Each of two front castors on a 120 kg indoor robot sits 70 mm below the base plate, and four of these parts bridge the gap at each castor. They stand on the castor's plate at its holes, 61.5 by 51.5 mm apart. An M8 screw passes up through each into a thread in the base plate and clamps it with about 10 kN. When a castor meets a door sill, the drive can push it back with 300 N at the floor, 170 mm below the base plate. Eight are needed a year.

The part must keep the castor's plate level and stay clamped when the wheel is pushed back. A plain tube round each screw does that: 18 mm outside, 9 mm bore, 70 mm long, turned from aluminium 6061 bar and faced at both ends so that the four share the load.

Its section is π/4 × (18² − 9²) = 191 mm², so the screw's clamp makes 10,000 / 191 = 52 MPa, well inside what the alloy bears.

The sill's push tilts the castor with 300 × 170 = 51 N m. Over the shorter hole spacing that is 51,000 / (2 × 51.5) = 495 N at each pillar, a twentieth of the clamp, so no joint opens. The 9 mm bore clears the M8 screw, and 0.3 mm chamfers take off the burrs that would tilt a pillar.

The part in FreeCAD (millimetres):

```python
"""Castor pillar."""

import FreeCAD as App
import Part
from FreeCAD import Vector

BASE_Z = 170
CASTOR_H = 100


def rod(d, z0, z1):
    return Part.makeCylinder(d / 2, z1 - z0, Vector(0, 0, z0))


def lead_in(piece, *rims, size):
    """Chamfers the round edges given as (diameter, z)."""
    circles = [e for e in piece.Edges if isinstance(e.Curve, Part.Circle)]
    edges = [e for e in circles
             if any(abs(2 * e.Curve.Radius - d) < 0.005 and abs(e.Curve.Center.z - z) < 0.005 for d, z in rims)]
    return piece.makeChamfer(size, edges)


outside = 18
inside = 9
length = BASE_Z - CASTOR_H

sleeve = rod(outside, 0, length).cut(rod(inside, 0, length))
sleeve = lead_in(sleeve, *[(d, z) for d in (outside, inside) for z in (0, length)], size=0.3)

result = sleeve
Part.show(result)
```
